- Holds the output bearing of a robot's tool flange and carries the flange's oil seal.
- Datum: the front face of the bearing's outer ring; forward is positive.
- The outer ring is 76 mm outside; the turning inner ring reaches 68 mm.
- The housing round it is 92 mm across and ends 0.1 mm behind the datum. Eight M3 screws on an 85 mm circle go through it, with 5.5 mm heads.
- An O-ring lies in the housing round the bearing and needs a flat face over it.
- The flange, 64 mm across, turns through the cap. The tool face is 18 mm ahead.
- Lip seal: 64 × 72 × 5.
- Tilting moment up to 80 N m; oil inside, dust and oil mist outside.
- 1,500 a year.

The cap has to press on the bearing before it meets the housing. Its underside is therefore one flat face: it touches the ring first, and the screws then draw its rim down the last 0.1 mm. The same face squeezes the O-ring.

I turn it from C45 tube and blacken it. A 3 mm rim, 92 mm across, lines up with the housing. A 77 mm collar takes the lip seal and leaves 2.5 mm of wall round it. Overall height is 8 mm, well behind the tool face.

The bore starts at 70 mm. Its mouth has a 0.5 mm chamfer and the outer ring's edge one of 0.3 mm, which leaves a land of (76 − 71) / 2 − 0.3 = 2.2 mm on that ring; the bore clears the inner one by 1 mm. From 2.5 mm up it opens to 72 mm for the seal, which rests on the step.

The screw heads fit between collar and edge, 1.25 mm from the collar and 0.75 mm from the edge, whose chamfer takes 0.5 mm of that. At 80 N m the most loaded screw takes 4 × 80 / (8 × 0.085) = 470 N, which is small for an M3 of class 12.9.

The part in CadQuery (millimetres):

```python
"""J6 bearing cap. Its underside, which lies on the front face of the bearing's outer ring, is at z = 82; +z is forward."""

import cadquery as cq

LEAD_IN = 0.5  # chamfer at the mouth of a seat
CLEARANCE = {3: 3.4}  # ISO 273

J6_SEAL = (64, 72, 5)
J6_CAP_X = 82

seal_r = J6_SEAL[1] / 2
lip = 0.4  # chamfer on the narrow step below the seal

# (radius, z) points
profile = [
    (46 - LEAD_IN, J6_CAP_X),
    (46, J6_CAP_X + LEAD_IN),
    (46, 85 - LEAD_IN),
    (46 - LEAD_IN, 85),
    (38.5, 85),
    (38.5, 90 - LEAD_IN),
    (38.5 - LEAD_IN, 90),
    (seal_r + LEAD_IN, 90),
    (seal_r, 90 - LEAD_IN),
    (seal_r, 84.5),
    (35 + lip, 84.5),
    (35, 84.5 - lip),
    (35, J6_CAP_X + LEAD_IN),
    (35 + LEAD_IN, J6_CAP_X),
]

cap = cq.Workplane("XZ").polyline(profile).close().revolve(360, (0, 0), (0, 1))

screws = (
    cq.Workplane("XY", origin=(0, 0, J6_CAP_X))
    .polarArray(85 / 2, 22.5, 360, 8)
    .circle(CLEARANCE[3] / 2)
    .extrude(3.5)
)

result = cap.cut(screws)
```
